- Three of these join the left and right ledges of a rack support from below. They fix the width and keep the ledges from tipping under the box.
- Datum: x from the rack's centre, z from the ledges' underside.
- Ledges: 1.5 mm steel, free edges at x ±180, upright webs at x ±222.5 at the front two braces and ±225.9 at the rear one.
- Ledge holes: x ±189, countersunk for M4 screws put in from above. The screws end at z −3.5.
- An installer must be able to take the brace off and move it with a screwdriver alone.
- Another unit may sit below, so every millimetre of depth counts. The rack unit directly below reaches up to z +1.1 at the front two braces and z +3.1 at the rear one.
- Load: a 97 kg box that may bear over only two of the three, about 238 N at each end.
- Indoors, dry, black.
- Quantity: 9,000 a year.

A screwdriver from above means that the thread has to belong to the brace. Each end has a 5.4 mm hole for an M4 clinch nut, which holds in thin sheet without welding.

A flat strip would be shallowest but floppy. A channel 22 mm wide and only 5 mm high, open downward, is stiffer and hides the nut and the screw's tip at z −3.5. Its bending under the tipping load still needs a test. At 400 mm long it runs 11 mm past each screw and stays at least 22.5 mm short of the webs.

Shallow as it is, the brace as drawn hits full-height equipment in the rack unit directly below: it reaches 5 + 1.1 = 6.1 mm into that space at the front two places and 5 + 3.1 = 8.1 mm at the rear one. A thinner brace would not cure this, because the ledges' underside already lies in that space, and higher ledges would lift the box out of line with the rack's holes. No cure lies within the brief, so the lead engineer has to choose before the die is ordered: keep the rack unit directly below empty, or allow only equipment there whose top stays more than 8.1 mm below that unit's upper boundary. Keeping it empty is the safer rule, because the installer has nothing to measure, but it costs a rack unit. Either way the mounting instructions must say so.

The material is 1.5 mm DC01. Legs this short do not rest across a brake die, and 9,000 a year of one small, plain shape carries a progressive die that pierces, forms and cuts off. The holes are masked during powder coating, so that the nuts press into bare steel.

The part in CadQuery (millimetres):

```python
"""Cross brace. A channel, open downward; its top is z = 0."""

import cadquery as cq

T = 1.5
R = T  # inside bend radius
BRACE_LENGTH = 400
BRACE_WIDTH = 22
BRACE_HEIGHT = 5
CLINCH_HOLE = 5.4  # for a self-clinching nut M4 inside the channel
LEDGE_HOLE_X = 189


def rounded_bar(width, height, radius):
    """Bar standing on the channel's open side, its upper long edges rounded."""
    return (
        cq.Workplane("XY", origin=(0, 0, -BRACE_HEIGHT))
        .box(BRACE_LENGTH, width, height, centered=(True, True, False))
        .edges("|X and >Z")
        .fillet(radius)
    )


brace = (
    rounded_bar(BRACE_WIDTH, BRACE_HEIGHT, R + T)
    .cut(rounded_bar(BRACE_WIDTH - 2 * T, BRACE_HEIGHT - T, R))
    .faces(">Z")
    .workplane(origin=(0, 0, 0))
    .pushPoints([(-LEDGE_HOLE_X, 0), (LEDGE_HOLE_X, 0)])
    .hole(CLINCH_HOLE)
)

result = brace
```
